- Passes the height of a staircase cam on to the part below, in a pipette's volume setting. Two work in each instrument, so 10,000 a year.
- It slides without turning on a 6 mm tube that has two opposite grooves, 1.6 mm wide, with floors 2.2 mm from the axis.
- Heights are from its underside. The cam above is a cup, 11 mm inside, whose rim comes down to 1.8 mm. Ten treads, level over 26° and 36° apart, lie outside 4.2 mm radius. The shallowest must rest 12.9 mm up; the others reach up to 1.83 mm lower down the cup. A post leaves 22° at each end tread.
- Underneath bears either another cam, 13 mm across, or an 8 mm collar inside a spring of 11.9 mm outside diameter.
- A dial with a 13.5 mm bore turns round it.
- Load: 11 N steady, and the blow of a released plunger. Steps are as fine as 0.020 mm. Greased, 15 to 40 °C.

Its height goes straight into the delivered volume, so it is a precision moulding in PPS-GF40, which is stiff and hardly swells.

- A single nose stands on the tread. Its land is 14° wide, which leaves 6° either way on a 26° tread, so a dial slightly off its click changes nothing.
- Between 4.25 and 5.3 mm radius that land is 1.2 mm². The steady 11 N gives 9 MPa. A released plunger strikes harder, so the land's small area is the weak spot.
- The hub ends 0.8 mm below the nose and is about 8.1 mm across there, so it passes inside the treads and never touches the cup's floor.
- Two keys, 1.48 mm wide, run in the tube's grooves. One lies right under the nose, where a ramp pushes sideways, so that the follower doesn't wedge.
- The plate is 12.2 mm across and 1.5 mm thick. It covers the spring and clears the dial's bore by 0.65 mm.

The part in build123d (millimetres):

```python
"""Follower. It hands its tread's height on to the cam or collar below. One of its two keys lies right under the nose, so that a ramp doesn't wedge it"""

import math
from build123d import *

LAND = 14
CAM_BORE_R = 5.55
HUB_R = 4.1
NOSE_H = 11.4
NOSE_ANGLE = 22
PLATE_R = 6.1
PLATE_T = 1.5
TUBE_D = 6
KEYWAY_FLOOR = 2.2
SLOT_W = 1.6


def revolved(*outline):
    """A body of revolution about Z from (radius, z) corners."""
    with BuildPart() as body:
        with BuildSketch(Plane.XZ):
            Polygon(*outline, align=None)
        revolve(axis=Axis.Z)
    return body.part


def polar(radius, angle):
    return radius * math.cos(math.radians(angle)), radius * math.sin(math.radians(angle))


plate = PLATE_R
land = LAND

top, outer = PLATE_T + NOSE_H, CAM_BORE_R - 0.15
with BuildPart() as part:
    add(revolved((0, 0), (plate, 0), (plate, PLATE_T), (HUB_R + 0.05, PLATE_T), (HUB_R - 0.06, top - 0.8), (0, top - 0.8)))
    for z, angle, reach in ((PLATE_T, NOSE_ANGLE + 2.4, outer), (top - 0.4, NOSE_ANGLE - 0.6, outer - 0.1), (top, land, outer - 0.1)):  # the nose
        with BuildSketch(Plane.XY.offset(z)):
            Polygon(*[polar(r, side * angle / 2) for r, side in ((3.5, -1), (reach, -1), (reach, 1), (3.5, 1))], align=None)
    loft(ruled=True)
    with BuildSketch(Plane.XY.offset(top)):
        Circle(TUBE_D / 2 + 0.06)
        with PolarLocations(KEYWAY_FLOOR + 1.1, 2):
            Rectangle(2, SLOT_W - 0.12, mode=Mode.SUBTRACT)
    extrude(amount=-top, taper=-0.5, mode=Mode.SUBTRACT)

result = part.part
```
